Join a robot's upper arm tube to a drive housing. Heights count from the floor of the housing's port.

- Port: recess 112 mm across and 6 mm deep; ten M5 threads on a 99 mm circle, every 30° except at 0° and 180°. At 0° a 6 mm wide notch takes the head of an M3 radial locating screw, centred at 3.3 mm.
- Tube: 86 mm outside, but 89 mm over its first 20 mm, with a 79 mm seat 32 mm long; it starts at 14 mm. It is bonded on, and two 4 x 8 mm pins at 90° and 270° cross the bond at 39.5 mm, flush outside.
- A plastic collar stands on the port's rim at 6 mm. Its three barbs reach in to 111.1 mm diameter at about 7 mm height.
- Four bus wires pass through the middle.
- Peak load: 207 N m, in bending or twist.
- 3,000 a year.

A disc and a sleeve in one piece suit the lathe, so the flange is turned from thick-walled 6061-T6 tube, which already has most of the 70 mm wire opening.

The disc is 111.9 mm across, a sliding fit in the recess, and 9 mm thick. It stands 3 mm above the rim, which leaves room for a groove 1.6 mm wide and 0.6 mm deep that catches the collar's barbs. Ten 5.5 mm holes take M5 socket screws. At 207 N m a screw sees at most 207 / (4 x 0.0495) = 1.05 kN, well under its preload of about 6 kN.

The sleeve is 78.9 mm across and leaves a 0.06 mm glue line. Over 30 mm of bond, 207 N m of twist gives only 0.7 MPa. Its bore lies 8 mm inside the tube's surface, so the pins end level with it.

A shoulder at 14 mm stops the tube, and a radial M3 thread takes the locating screw.

CAD program (CadQuery, mm):

```python
"""Upper arm flange."""

from math import cos, hypot, radians, sin
import cadquery as cq

PITCH = 0.5
CLEARANCE = 5.5
SPIGOT_FIT = 0.05
LEAD_IN = 0.5
SPIGOT_R = 56
PORT_CIRCLE = 49.5
LOCK_M, LOCK_Z = 3, 3.3
PORT_SCREWS = (30, 60, 90, 120, 150, 210, 240, 270, 300, 330)  # the locating screw stands at 0
LOCK_THREAD = 7
TUBE_R, BORE_R, SEAT_R, SEAT, START, PIN_Z = 43, 39, 39.5, 32, 14, 25.5
ARM_FLANGE_T = 9
BOND_LINE = 0.06
TUBE_PIN_D = 4  # across each bonded seat
SNAP_Z, SNAP_WIDTH, SNAP_DEPTH = 6.2, 1.6, 0.6


def chamfered(corners):
    """Corners (r, z) or (r, z, chamfer) as plain points."""
    points = []
    for k, (r, z, *edge) in enumerate(corners):
        for r1, z1, *_ in (corners[k - 1], corners[(k + 1) % len(corners)]) if edge else ():
            share = edge[0] / hypot(r1 - r, z1 - z)
            points.append((r + (r1 - r) * share, z + (z1 - z) * share))
        points += [] if edge else [(r, z)]
    return points


r = SPIGOT_R - SPIGOT_FIT
groove = [(r, SNAP_Z), (r - SNAP_DEPTH, SNAP_Z), (r - SNAP_DEPTH, SNAP_Z + SNAP_WIDTH), (r, SNAP_Z + SNAP_WIDTH)]
arm_flange_section = [
    (BORE_R - 4, 0, 1), (r, 0, LEAD_IN), *groove, (r, ARM_FLANGE_T, 1),
    (TUBE_R, ARM_FLANGE_T), (TUBE_R, START), (SEAT_R - BOND_LINE, START),
    (SEAT_R - BOND_LINE, START + SEAT - 1, 1), (BORE_R - 4, START + SEAT - 1, 1),
]
piece = cq.Workplane("XZ").polyline(chamfered(arm_flange_section)).close().revolve(360, (0, 0), (0, 1))

port_holes = (
    cq.Workplane("XY")
    .pushPoints([(PORT_CIRCLE * cos(radians(a)), PORT_CIRCLE * sin(radians(a))) for a in PORT_SCREWS])
    .circle(CLEARANCE / 2)
    .extrude(ARM_FLANGE_T)
)

# Blind thread, drilled three pitches deeper.
lock_plane = cq.Workplane("YZ", origin=(SPIGOT_R, 0, LOCK_Z))
lock_thread = lock_plane.circle(LOCK_M / 2).extrude(-LOCK_THREAD)
lock_drill = lock_plane.circle((LOCK_M - PITCH) / 2).extrude(-(LOCK_THREAD + 3 * PITCH))

# The pins clock both flanges of a tube while the glue sets, and lock them should it let go.
tube_pins = cq.Workplane("XZ", origin=(0, 0, START + PIN_Z)).circle(TUBE_PIN_D / 2).extrude(TUBE_R, both=True)

result = piece.cut(port_holes).cut(lock_thread).cut(lock_drill).cut(tube_pins)
```
